- Upper half of the obstacle sensor's housing on a drone's back. Four infrared emitters flash in turn; one receiver looks for echoes. No emitter may shine straight at it.
- Datum: receiver dome's axis, on top of the sensor board; y to the tail, z up.
- Board: x ±10.4, y -17.1 to 9.1.
- Base: seam at z 0.9; half widths 12.3 at y -19.8, 12.7 at y 0 and 12.0 at y 10.9; side and tail walls 1.1 thick.
- Emitters shine along z 0.9: left and right at y 2.5, ahead and astern at x 0. Each needs a 2.6 mm opening; the front one lies behind a window plate that ends 2.25 mm behind the nose.
- Dome: 5.8 mm across, through the top.
- Two 1.7 tapping screws come up through 1.9 mm holes in the base and board at x ±4.6, y -8.5 and end at z 4.6.
- Dry outdoor use; 100,000 a year.

Stray light is the problem here, so the lid's inner walls matter more than its skin. Two cross walls and two that run from the front one back to the tail, 1.1 mm thick, reach down to 0.05 above the board. They give the receiver a room of 8.2 x 9.3 mm and each emitter one of its own.

The walls' outer ends run on into the base with 0.1 of play, so they also locate the lid sideways and toward the tail. Forward, the two screws stop it, with 0.1 of play in their holes, and no pins are needed.

It is ABS with a 1.1 skin, moulded in two plates parted at the seam. The side and rear openings lie on the seam, half in each housing half, and so need no slides.

Two 3.9 mm bosses stand on the board and clamp it when the screws pull up. Their pilot holes are 5.2 deep for the 4.6 of screw that arrives. A lip at the nose and two ribs just behind the window trap its plate. The top, 6.4 above the board, has a 6.0 hole for the dome.

The model, in FreeCAD:

```python
"""Turret lid, in the drone's own frame: the brief's datum lies at x 0, y -13.5, z 58.4."""

import math
import FreeCAD as App
import Part
from FreeCAD import Vector

WALL = 1.1  # skin and inner walls
THIN = 1.0  # nose wall, and the ribs behind the window
DRAFT = 1.0
FIT = 0.2
RIB_DRAFT = 0.6
LARGE = 1.7
PILOT, LEAD_IN = 0.8, 0.3  # pilot hole over screw diameter; chamfer at its mouth
LARGE_BOSS = 3.9
BOARD = 0.8
SIDES = (1, -1)
TURRET = [(-33.3, 12.3, 7.6, 64.6, 0.1), (-13.5, 12.7, 8.3, 64.8, 0.9), (-2.6, 12.0, 7.2, 63.5, 0.5)]
TURRET_FLANK = 1.3
TURRET_LOW = 54
TURRET_SEAM = 59.3
TURRET_SCREWS = [(s * 4.6, -22) for s in SIDES]
WELL_HALF, WELL_Y = 4.1, (-17.7, -8.4)  # the receiver's own dark room
TURRET_BOARD_Z = 57.6
RECEIVER_Y, RECEIVER_R, SIDE_EYE_Y, EYE_D, WINDOW_LIP = -13.5, 2.9, -11, 2.6, 1.5


def tan(degrees):
    return math.tan(math.radians(degrees))


def inset(points, by):
    """An anticlockwise outline, moved inward."""
    out = []
    for a, b, c in zip(points[-1:] + points[:-1], points, points[1:] + points[:1]):
        p = (Vector(*b) - Vector(*a)).normalize()
        q = (Vector(*c) - Vector(*b)).normalize()
        way = (p + q) * (by / (1 + p.dot(q)))
        out.append((b[0] - way.y, b[1] + way.x))
    return out


def ring(points, z):
    return Part.makePolygon([Vector(x, y, z) for x, y in points + points[:1]])


def stack(*wires):
    return Part.makeLoft(list(wires), True, True)


def tapered(points, tip, root, draft=RIB_DRAFT):
    """A rib or pocket along z that has this outline at its tip and widens toward its root."""
    return stack(ring(points, tip), ring(inset(points, -abs(root - tip) * tan(draft)), root))


def block(x0, x1, y0, y1, tip, root, draft=RIB_DRAFT):
    return tapered([(x0, y0), (x1, y0), (x1, y1), (x0, y1)], tip, root, draft)


def pin(at, d, tip, root, draft=RIB_DRAFT):
    """A boss or hole along z, d across at its tip and widening toward its root."""
    base, way, length = Vector(*at, tip), Vector(0, 0, root - tip), abs(root - tip)
    if draft:
        return Part.makeCone(d / 2, d / 2 + length * tan(draft), length, base, way)
    return Part.makeCylinder(d / 2, length, base, way)


def bore(at, d, mouth, floor, draft=0):
    """A hole along z, d across at its mouth, where it has a lead-in."""
    way = math.copysign(1, floor - mouth)
    return pin(at, d, mouth, floor, -draft).fuse(pin(at, d - 0.1, mouth + way * (LEAD_IN + 0.1), mouth, 35))


def rod(start, way, d, length):
    # half a turn puts the surface's seam line at the bottom
    return Part.makeCylinder(d / 2, length, start, way).rotated(start, way, 180)


def across(profile, x0=-60, x1=60):
    """A side profile (y, z), drawn out along x."""
    outline = Part.makePolygon([Vector(x0, y, z) for y, z in profile + profile[:1]])
    return Part.Face(outline).extrude(Vector(x1 - x0, 0, 0))


def mirrored(shape):
    return shape.mirror(Vector(0, 0, 0), Vector(1, 0, 0))


def pair(shape):
    return [shape, mirrored(shape)]


def line(a, b):
    return Part.LineSegment(a, b).toShape()


def turret_edges(y, half, flat, top, flank, wall, way):
    """The upper (way 1) or lower half of a section, from the right seam to the left."""
    z = (top if way > 0 else TURRET_LOW) - way * wall
    seam = Vector(half - wall, y, TURRET_SEAM)
    crown = Vector(flat - 0.3 * wall, y, z - flank * (way > 0))
    curve = Part.BezierCurve()
    curve.setPoles([
        seam,
        seam + Vector(-0.12, 0, 0.53 * (crown.z - TURRET_SEAM)),
        crown + Vector(0.55 * (seam.x - crown.x), 0, -0.25 * way),
        crown,
    ])
    side, edge = [curve.toShape()], crown
    if way > 0:
        edge = Vector(crown.x - TURRET_FLANK, y, z)
        side.append(line(crown, edge))
    return [*side, line(edge, Vector(-edge.x, y, z)), *(mirrored(e) for e in reversed(side))]


def turret_form(way, wall, front=0.0, back=0.0):
    """Half of the turret's body, set in by wall all round and by front and back at its ends."""
    wires = []
    for row in TURRET:
        y, half = row[0], row[1] - wall
        closing = line(Vector(-half, y, TURRET_SEAM), Vector(half, y, TURRET_SEAM))
        wires.append(Part.Wire(turret_edges(*row, wall, way) + [closing]))
    y0, y1, z = TURRET[0][0] + front + 0.02, TURRET[-1][0] - back - 0.02, TURRET_SEAM + 7 * way
    return stack(*wires).common(across([(y0, TURRET_SEAM), (y1, TURRET_SEAM), (y1 - 7 * tan(4), z), (y0 + 7 * tan(DRAFT), z)]))


def window_outline(by, y0, y1):
    row = (y0, *TURRET[0][1:])
    outline = Part.Wire(turret_edges(*row, by, 1) + turret_edges(*row, by, -1)[::-1])
    return Part.Face(outline).extrude(Vector(0, y1 - y0, 0))


def turret_eyes():
    """Openings for the side and rear emitters, on the seam."""
    return [
        rod(Vector(-30, SIDE_EYE_Y, TURRET_SEAM), Vector(1, 0, 0), EYE_D, 60),
        rod(Vector(0, TURRET[-1][0] - 2.5, TURRET_SEAM), Vector(0, 1, 0), EYE_D, 20),
    ]


def turret_half(way):
    nose = TURRET[0][0]
    collar = rod(Vector(TURRET[1][1] - 2, SIDE_EYE_Y, TURRET_SEAM), Vector(1, 0, 0), EYE_D + 2.4, 2.9)
    collar = collar.common(block(0, 20, -30, 0, TURRET_SEAM, TURRET_SEAM + 5 * way, 0)).Solids[0]
    half = turret_form(way, 0).fuse(pair(collar)).removeSplitter()
    half = half.cut(turret_form(way, WALL, THIN, WALL))
    half = half.cut(window_outline(WINDOW_LIP, nose - 1, nose + 1.5))
    return half.cut(turret_eyes()).removeSplitter()


top, y = TURRET[1][3], TURRET[0][0] + 2.3
lid = turret_half(1)
lid = lid.fuse([pin(at, LARGE_BOSS, TURRET_BOARD_Z + BOARD, top - 0.6) for at in TURRET_SCREWS]).removeSplitter()
lid = lid.fuse(pair(block(5, 5 + THIN, y + 0.05, y + 2.5, TURRET_SEAM + 1, top - 0.7))).removeSplitter()  # backs the window
# walls down to the board give the receiver and each emitter a room of its own; their ends enter the base and locate the lid sideways and toward the tail
room = turret_form(1, WALL / 2, THIN, WALL / 2).fuse(turret_form(-1, WALL + FIT / 2, THIN, WALL + FIT / 2))
foot = TURRET_BOARD_Z + BOARD + 0.05
walls = [block(-15, 15, y0, y0 + WALL, foot, top) for y0 in (WELL_Y[0] - WALL, WELL_Y[1])]
walls += pair(block(WELL_HALF, WELL_HALF + WALL, WELL_Y[0] - WALL / 2, 0, foot, top))
lid = lid.fuse([wall.common(room).Solids[0] for wall in walls]).removeSplitter()
holes = [bore(at, LARGE * PILOT, TURRET_BOARD_Z + BOARD, top - 1.2) for at in TURRET_SCREWS]
holes.append(pin((0, RECEIVER_Y), 2 * RECEIVER_R + FIT, top - 2, top + 1, 0))
lid = lid.cut(holes).removeSplitter()

result = lid
Part.show(result)
```
